When a tethered drone is hoisted out of a tank or its cable snags, the cable's carabiner, made of 7 mm bar, pulls with up to 785 N, upward or aft. Design the piece it clips to, between two parallel side plates whose inner faces are 80 mm apart. Each plate is 4 mm thick and has one 4.5 mm hole, the two in line. The pull must stay midway between the plates so that they share it. It works outdoors and in damp tanks, and 100 a year are needed.

The load case is a beam of 80 mm span with 785 N in the middle: 785 × 80 / 4 = 15.7 N m. A round pin takes it equally upward and aft.

To keep the carabiner centred, the pin has a waist with a groove of 4 mm radius, which the 7 mm bar fits. The waist is also the weakest section. At 9 mm diameter it sees 15,700 / 71.6 = 220 MPa, less than half the yield strength of 7075-T6. In 6061 the margin would be small.

The rest of the pin is 14 mm thick. That gives the groove its shoulders and leaves ample wall round an M4 thread, 10 mm deep, in each end. The flat ends, exactly 80 mm apart, also space the plates. All of it is turned from bar, and anodising protects it from the damp.

The model, in CadQuery:

```python
"""Tether anchor. The tether's carabiner clips round its waist, which keeps it in the middle."""

import math
import cadquery as cq

POST_CHAMFER = 0.2
TIE_THREAD = 10
TIE_DRILL = 13
HOOD_HALF = 40
ANCHOR_D = 14
ANCHOR_WAIST = 9
ANCHOR_GROOVE = 4


def tapped_post(d, length, thread, thread_depth, drill_depth):
    """A turned post, tapped at both ends."""
    core = {3: 2.5, 4: 3.3}[thread] / 2
    end = [
        (0, drill_depth + core / math.tan(math.radians(59))),
        (core, drill_depth),
        (core, thread_depth),
        (thread / 2, thread_depth),
        (thread / 2, 0),
        (d / 2 - POST_CHAMFER, 0),
        (d / 2, POST_CHAMFER),
    ]
    return (
        cq.Workplane("XZ")
        .polyline([*end, *[(r, length - z) for r, z in reversed(end)]])
        .close()
        .revolve(360, (0, 0, 0), (0, 1, 0))
    )


groove = (
    cq.Workplane("XZ")
    .moveTo(ANCHOR_WAIST / 2 + ANCHOR_GROOVE, HOOD_HALF)
    .circle(ANCHOR_GROOVE)
    .revolve(360, (0, 0, 0), (0, 1, 0))
)

pin = tapped_post(ANCHOR_D, 2 * HOOD_HALF, 4, TIE_THREAD, TIE_DRILL).cut(groove)

result = pin
```
